Shutter air at up to 7.6 bar crosses a 12.7 thick vacuum flange in this line, with no joint inside the wall. The flange has a reamed 4.82 seat, 6.2 long, at 11.43 from its axis. The inner end lies 90.5 from the vacuum face and is butt-welded to a gland 10.4 long with a 3.3 bore. The gland carries a nut 12.8 across corners, which must pass a port of 34.9 bore when seated. The outer end lies 44.5 from the air face, in an adapter socket of 4.9 bore. The line is furnace-brazed into the flange and baked at 165 °C; 400 are needed a year.

A seamless drawn tube of 304L, 4.76 by 0.7, fits the seat with 0.03 a side for the braze. Its bore of 3.36 all but matches the gland's, which suits a butt weld. Pressure hardly loads it: 0.76 × 1.68 / 0.7 = 1.8 MPa.

The port decides the shape. On a straight tube the nut's corners would reach 11.43 + 6.42 = 17.85 from the axis, and the port allows 17.45. So the tube is bent 0.6 degrees toward the axis, centred 4 in front of the vacuum face. That moves the seated nut inward by 1.0 and leaves about 0.6 of clearance.

The bend has a radius of 100 and stays outside the flange. From there to the outer end the tube is straight, so it sits squarely in its seat and in the adapter.

CAD program (build123d, mm):

```python
"""Air tube. z runs from the vacuum face toward the air side, on the seat's axis; the flange's axis lies at y = -11.43."""

from build123d import *

FLANGE_T = 12.7
TUBE_D, TUBE_WALL = 4.76, 0.7  # the nearest stock wall to 0.028 inch
VACUUM_REACH = 90.5
AIR_REACH = 44.5
SET_FROM_FACE, SET_R = 4, 100  # the bend's middle, in front of the vacuum face, and its radius
AIR_SET = 0.6  # toward the flange's axis


def air_end():
    """The air tube's vacuum end, z pointing out of it."""
    return Pos(Z=-SET_FROM_FACE) * Rot(X=-AIR_SET) * Rot(Y=180) * Pos(Z=VACUUM_REACH - SET_FROM_FACE)


def air_path():
    return [air_end().position, Vector(0, 0, -SET_FROM_FACE), Vector(0, 0, FLANGE_T + AIR_REACH)]


path = air_path()

with BuildPart() as tube:
    with BuildLine():
        FilletPolyline(*path, radius=SET_R)
    with BuildSketch(Plane(path[0], z_dir=path[1] - path[0])):
        Circle(TUBE_D / 2)
        Circle(TUBE_D / 2 - TUBE_WALL, mode=Mode.SUBTRACT)
    sweep()

result = tube.part
```
